The impeller of a household fan slides on the motor shaft and is kept there by this cap. Distances count forward from the hub's front face.

- The shaft stands 12 mm out of the hub, threaded M8 left-hand over that whole length.
- A cross pin in the hub carries the torque; the cap only keeps hub and pin together.
- The blades turn clockwise seen from the front, at 1,250 rpm.
- Moulding marks, less than 0.5 mm high, lie on the hub's face within 9 mm of the axis.
- The guard's centre plate is 25.6 mm in front of the hub.
- Users take the cap off by hand to clean the blades, and put it back, for years.
- Quantity: 200,000 a year.

An M8 thread in plain plastic would wear and strip with every cleaning, so the cap is PP moulded over a steel left-hand nut. Left-hand suits the rotation: as the blades start clockwise, the cap lags and tightens. But it also comes off clockwise, against habit: a user who turns a plain cap the usual way only tightens it. So the flange's front carries a clockwise arrow and the word LOOSEN between two wings, in letters 3 mm tall, raised 0.3 mm. The letters are only 1.8 mm wide, which makes the word 13.8 mm long; the wings leave it 15.7 mm there, and ordinary type of that height would need about 17.

The nut, 13 mm across flats and 6.8 high, sits 3 mm above the hub, so the 12 mm of shaft fills its whole thread. Plastic below it and a narrower 12 mm opening above shut it in. The body is 18.5 mm across, which leaves about 1.6 mm over the nut's corners.

A 42 mm flange spreads the pressure on the hub, and six wings on it give the fingers a hold. A recess, 18 mm across and 0.5 deep, clears the moulding marks, so the flange sits flat. At 16 mm high the cap stays 9.6 mm from the guard plate.

The model, in FreeCAD:

```python
"""Blade cap."""

import math

import FreeCAD as App
import Part
from FreeCAD import Vector

SHAFT_D = 8
HUB_BOSS = 15
CAP_D = 42
CAP_L = 16
CAP_FLOOR = 3
CAP_RELIEF = 0.5
CAP_NUT_FLATS = 13
CAP_NUT_H = 6.8
MARK_H = 0.3

# Outlines of the raised mark, seen from the front: block letters, 1.8 wide and 3 tall, and a clockwise arrow
LETTERS = {
    "L": [[(0, 0), (1.8, 0), (1.8, 0.5), (0.5, 0.5), (0.5, 3), (0, 3)]],
    "O": [[(0, 0), (1.8, 0), (1.8, 3), (0, 3)], [(0.5, 0.5), (1.3, 0.5), (1.3, 2.5), (0.5, 2.5)]],
    "S": [[(0, 0), (1.8, 0), (1.8, 1.75), (0.5, 1.75), (0.5, 2.5), (1.8, 2.5),
           (1.8, 3), (0, 3), (0, 1.25), (1.3, 1.25), (1.3, 0.5), (0, 0.5)]],
    "E": [[(0, 0), (1.8, 0), (1.8, 0.5), (0.5, 0.5), (0.5, 1.25), (1.8, 1.25),
           (1.8, 1.75), (0.5, 1.75), (0.5, 2.5), (1.8, 2.5), (1.8, 3), (0, 3)]],
    "N": [[(0, 0), (0.5, 0), (0.5, 2), (1.3, 0), (1.8, 0), (1.8, 3), (1.3, 3), (1.3, 1), (0.5, 3), (0, 3)]],
}
ARROW = [(-5, 12.6), (2.6, 12.6), (2.6, 11.6), (5, 13), (2.6, 14.4), (2.6, 13.4), (-5, 13.4)]


def polygon(points, z):
    """A closed outline at height z."""
    corners = [Vector(x, y, z) for x, y in points]
    return Part.makePolygon(corners + corners[:1])


def post(d, z0, z1, draft=0.0):
    """A round post or hole, d across at z0, which narrows toward z1 by its draft."""
    height = z1 - z0
    base = Vector(0, 0, z0)
    if draft == 0:
        return Part.makeCylinder(d / 2, height, base)
    return Part.makeCone(d / 2, d / 2 - height * math.tan(math.radians(draft)), height, base)


def winged_nut(boss, flange, height):
    """The body of a hand nut, without its hole."""
    axis = Vector(0, 0, 1)
    wing_h = height - 2
    r0 = 2.4 / 2
    r1 = r0 - wing_h * math.tan(math.radians(1))
    length = (flange - boss) / 2 + 2 - 2.4
    x0 = (boss + flange) / 4 - 1.5 - length / 2  # inside the boss
    tip = Vector(x0 + length, 0, 0)

    section = Part.makePolygon([
        Vector(x0, -r0, 0),
        Vector(x0, r0, 0),
        Vector(x0, r1, wing_h),
        Vector(x0, -r1, wing_h),
        Vector(x0, -r0, 0),
    ])
    wing = Part.Face(section).extrude(Vector(length, 0, 0))
    round_end = Part.makeCone(r0, r1, wing_h, tip, axis, 180).rotated(tip, axis, -90)
    wing = wing.fuse(round_end)
    wings = [wing.rotated(Vector(0, 0, 0), axis, 60 * k) for k in range(6)]
    return post(flange, 0, 2.5).multiFuse([post(boss, 0, height, 1)] + wings)


nut_r = CAP_NUT_FLATS / math.cos(math.radians(30)) / 2
nut_corners = [
    (nut_r * math.cos(math.radians(60 * k)), nut_r * math.sin(math.radians(60 * k)))
    for k in range(6)
]
nut_pocket = Part.Face(polygon(nut_corners, CAP_FLOOR)).extrude(Vector(0, 0, CAP_NUT_H))

outlines = [polygon(ARROW, 2)]
for k, letter in enumerate("LOOSEN"):
    for outline in LETTERS[letter]:
        outlines.append(polygon([(x + 2.4 * k - 6.9, y + 16) for x, y in outline], 2))
mark = Part.makeFace(outlines, "Part::FaceMakerBullseye")
mark = mark.extrude(Vector(0, 0, 0.5 + MARK_H))  # rooted 0.5 deep in the flange

result = (
    winged_nut(18.5, CAP_D, CAP_L)
    .fuse(mark)
    .cut(nut_pocket)
    .cut(post(SHAFT_D + 0.5, 0, CAP_FLOOR))
    .cut(post(12, CAP_FLOOR + CAP_NUT_H, CAP_L, -1))
    .cut(post(HUB_BOSS + 3, 0, CAP_RELIEF, 10))  # clears the impeller's gates
    .removeSplitter()
)
Part.show(result)
```
